A prosthetic knee hinges on this part. It is fixed in the steel knee head, and the shin turns round its ends.

Positions are from the leg's mid-plane, the same on both sides:
- The head's 12 mm bore reaches out to 21.2 mm.
- An M5 set screw in the head presses on the part at 10.5 mm.
- A needle bearing without an inner ring, for a 12 mm shaft, lies from 21.6 to 31.6 mm.
- An end cap sits against each end at 32 mm, held by an M5 screw on the axis.
- Load across the axis, shared by both bearings: 5.9 kN while the knee swings through up to 120 degrees, and 11.7 kN at rest, when the wearer kneels heavily on the folded knee.
- Fitters must be able to push it out by hand through the bearings.
- 400 a year.

The needles run straight on this shaft, so its skin has to be hard and smooth. Case-hardened 16MnCr5, turned and then ground to 11.98 mm, gives that with a tough core, and still slides into the 12 mm bore.

Strength is no problem. In a heavy kneel each bearing takes 5.85 kN, 5.4 mm outside the head's support. That makes 32 N m, or about 190 MPa at the tapped end.

The set screws raise burrs, and these would score the needles when the shaft is drawn. Each screw therefore lands in a groove 5.4 mm wide and 0.4 mm deep, where its mark stays below the surface.

The length is 64 mm, to meet both caps. The ends are tapped M5, 10.5 mm deep, with 0.6 mm chamfers that lead the shaft in between the needles.

The model, in FreeCAD:

```python
"""Knee shaft. It slides in by hand; two set screws lock it in the head, and their marks stay down in its grooves."""

import FreeCAD as App
import Part
from FreeCAD import Vector

SIDES = (-1, 1)
SHAFT_D, SHAFT_HALF, SHAFT_FIT = 12, 32, 0.02
LOCK_Y = 10.5
LOCK_GROOVE_W = 5.4
LOCK_GROOVE_DEEP = 0.4


def half_section(points):
    """The half section of a turned piece, from (radius, z) corners."""
    corners = [Vector(r, 0, z) for r, z in points]
    return Part.Face(Part.makePolygon(corners + corners[:1]))


def drill(piece, *holes):
    """Cuts the holes from the piece; threads are plain, at the major diameter."""
    for at, along, d, depth, thread, pitch in holes:
        piece = piece.cut(Part.makeCylinder((d - pitch) / 2, depth, at, along))
        piece = piece.cut(Part.makeCylinder(d / 2, thread, at, along))
    return piece


def broken(points, *corners, size):
    """The corners with those at the given indices chamfered."""
    out = []
    for k, (r, z) in enumerate(points):
        if k in corners:
            for step in SIDES:
                near_r, near_z = points[(k + step) % len(points)]
                way = Vector(near_r - r, 0, near_z - z).normalize()
                out.append((r + way.x * size, z + way.z * size))
        else:
            out.append((r, z))
    return out


SHAFT_R = (SHAFT_D - SHAFT_FIT) / 2
LOCK_GROOVES = [(SHAFT_R - deep, side * LOCK_Y + way * LOCK_GROOVE_W / 2) for side in SIDES for deep, way in ((0, -1), (LOCK_GROOVE_DEEP, -1), (LOCK_GROOVE_DEEP, 1), (0, 1))]
SHAFT_SECTION = broken([(0, -SHAFT_HALF), (SHAFT_R, -SHAFT_HALF), *LOCK_GROOVES, (SHAFT_R, SHAFT_HALF), (0, SHAFT_HALF)], 1, 2 + len(LOCK_GROOVES), size=0.6)
# at, along, d, depth, thread, pitch
SHAFT_TAPS = [(Vector(0, 0, side * SHAFT_HALF), Vector(0, 0, -side), 5, 13, 10.5, 0.8) for side in SIDES]

shaft = half_section(SHAFT_SECTION).revolve(Vector(0, 0, 0), Vector(0, 0, 1), 360)
shaft = drill(shaft, *SHAFT_TAPS)

result = shaft
Part.show(result)
```
